The rear end of a hot can in a small furnace has to be closed and kept centred while the can lengthens.
- Datum: the can's axis and its rear edge.
- Can: Ø42 mm outside, 0.5 mm stainless sheet, about 325 °C, joined to this part for good.
- Inside, a soft fibre pad pushes lightly on the plate.
- Around it: an aluminium pocket, Ø44 mm, at 135 °C. The plate slides 0.75 mm along it at each heating. The pocket's floor is 2.5 mm behind the can's edge.
- As little heat as possible should pass into the pocket.
- 3,000 a year.

The plate only closes the can and guides it, so it is a flat disc of 1 mm stainless steel 304, laser-cut and tack welded to the rim. That leaves 1.5 mm behind it for 0.75 mm of growth.

The disc is Ø42, like the can, so its edge stands 1 mm clear of the pocket. Four toes, each 4 mm wide, reach out 0.8 mm to a Ø43.6 circle. They leave 0.2 mm to the pocket: near enough to centre the can, loose enough to slide. A plain disc of Ø43.6 could touch anywhere on its rim, while the toes limit contact to 16 mm of it. They are spread round all sides, so the can is held whichever way it leans.

The part in build123d (millimetres):

```python
"""End plate. Closes the jacket (the can) behind the pad; its toes centre it in the aluminium pocket. z = 0 is its rear face, and the can's rear edge meets it at z = 1"""

from build123d import *

POCKET_D = 44
SUPPORT_T = 1
TOE_W, TOE_ANGLES = 4, (35, 120, 240, 325)  # the plate meets the pocket only through narrow toes, which pass little heat
JACKET_D = 42

with BuildPart() as p:
    with BuildSketch():
        Circle(JACKET_D / 2)
        with Locations(*[Rot(0, 0, a) * Pos(JACKET_D / 2, 0) for a in TOE_ANGLES]):
            Rectangle(4, TOE_W)
        Circle(POCKET_D / 2 - 0.2, mode=Mode.INTERSECT)
    extrude(amount=SUPPORT_T)

result = p.part
```
